- Job: closes the rear of the box that stiffens a lifting robot's 8 mm steel base, and holds down the front of the battery.
- Datum: base top and the robot's centre line; sizes in mm.
- Meeting its front face: two side walls at 208 to 213 each side, 56 high, and two ribs at ±91, 8 thick and 25 high.
- Battery: 16 kg, slid in from behind. Two tongues, 30 wide and 3 thick, lie at ±135 with their undersides 10 up, and reach just through the wall's plane.
- Rockers: each pushes up on the base with up to 3.7 kN, through seats 52 ahead of the wall at 220 to 240 and 320 to 340 each side. A rocker's tail crosses above the wall at 246 to 258, 59 up, and dips 5.
- Leads run over the box's lid, whose top is 57.5 up, and need tying.
- Indoors, some coolant; 300 a year.

The outer rocker seats lie well outside the box, so a wall that ended at the side walls would leave the base to bend there. I run it on as wings to 345 mm each side. The wings fall from 48 mm high beside the box to 24 at the tips, which keeps them about 16 mm under the rockers' tails at rest.

It is one flat piece of 6 mm S235, laser cut and welded to base, side walls and ribs. Between the wings it stands 78 mm high: 6 × 78³ / 12 gives 237,000 mm⁴, where a 300 mm wide strip of the base has only 12,800.

That height also lifts the top edge clear of the lid, so four 7 mm holes at 68 mm take cable ties. Two slots, 34 × 7, receive the battery's tongues. Their upper edges lie 0.5 mm above the tongues and hold the pack down without any screws at the front.

The part in CadQuery (millimetres):

```python
"""Rear wall, drawn lying flat: x runs across the robot from its centre line, y up from the base top, z backward from the wall's front face."""

import cadquery as cq

BOX_Y = 208
BOX_T = 5
REAR_WALL_T = 6
REAR_WALL_H = 78
WING_H = 48
WING_TIP_H = 24
REAR_WING_Y = 345
SHEET = 3
BATTERY_FOOT_Y = 135
BATTERY_SCREW_X = 443
RUNNER_W = 30
RUNNER_H = 10
BATTERY_PLAY = 1


def both_ways(half):
    """A row of points on +x, and back again on -x."""
    return [*half, *[(-x, y) for x, y in half[::-1]]]


BATTERY_SCREWS = [(BATTERY_SCREW_X, s * BATTERY_FOOT_Y) for s in (-1, 1)]

side = BOX_Y + 2 * BOX_T
slot_h = REAR_WALL_T + 1
wall = (
    cq.Workplane("XY")
    .polyline(both_ways([(REAR_WING_Y, 0), (REAR_WING_Y, WING_TIP_H), (side, WING_H), (side, REAR_WALL_H)]))
    .close()
    .pushPoints([(y, RUNNER_H + SHEET + 0.5 - slot_h / 2) for x, y in BATTERY_SCREWS])  # these hold the battery's tongues down
    .rect(RUNNER_W + 4 * BATTERY_PLAY, slot_h)
    .pushPoints([(i * BOX_Y / 2, REAR_WALL_H - 10) for i in (-1.5, -0.5, 0.5, 1.5)])  # for cable ties
    .circle(3.5)
    .extrude(REAR_WALL_T)
)

result = wall
```
